A crawling robot stands and slides on the cases of its hobby servos. Neighbouring cases, rods and leads rub along their flanks. This part gives one servo case a smooth skin.

Datum: the case's underside is z = 0, and x runs from its motor end.

- The case is 40.4 mm long and 20 mm wide, with 1 mm corner radii. Cover the motor end and most of both long sides.
- A cable leaves the output end (x = 40.4) low down; keep that end open.
- A case seam runs round at z = 3 to 3.25; leave it visible. A second seam, at z = 23, may be covered.
- Mounting ears stick out of both ends, with their undersides at z = 26.7.
- Add no more than 0.5 mm to each side.
- Loads are light rubbing, a few newtons, in a dry room.
- It stays on the case for good.
- 30 a year.

A skin of at most 0.5 mm that only has to slide calls for film, not a moulded sleeve. I use 0.3 mm PET: smooth, tough and easy to glue. At 30 a year it is laser-cut as a strip about 96 x 22 mm and folded hot round two corners, with an inside radius of 1 mm to match the case.

The result is a U. Its legs end 38 mm from the motor end, 2.4 mm short of the output end. That leaves the cable free, and each leg stops on the flat side before the next corner begins, so no edge has to hold round a bend.

The height of 22 mm fits between the lower seam and the ears. Glued on with its lower edge at z = 3.5, it clears the seam by 0.25 mm and ends at 25.5, which is 1.2 mm under the ears. There are no holes or tabs, because glue over both flanks holds it.

The model, in CadQuery:

```python
"""Tall wrap.

Here z = 0 is the film's lower edge, 3.5 mm above the case's underside,
and x = 0 is the servo's output axis, 30.3 mm from the case's motor end.
"""

import cadquery as cq

CASE_L, CASE_W, CASE_R = 40.4, 20, 1
OUTPUT_END = 10.1
MOTOR_END = OUTPUT_END - CASE_L
WRAP_T = 0.3
WRAPS = {"Tall wrap": (38, 22, "BDF"), "Low wrap": (34, 18, "A"), "Short wrap": (22, 19, "E")}
piece = "Tall wrap"

length, height, _ = WRAPS[piece]
case = (
    cq.Workplane("XY", origin=(MOTOR_END, 0, 0))
    .box(length, CASE_W, height, centered=(False, True, False))
    .edges("|Z and <X")
    .fillet(CASE_R)
)
film = (
    cq.Workplane("XY", origin=(MOTOR_END - WRAP_T, 0, 0))
    .box(length + WRAP_T, CASE_W + 2 * WRAP_T, height, centered=(False, True, False))
    .edges("|Z and <X")
    .fillet(CASE_R + WRAP_T)
    .cut(case)
)

result = film
```
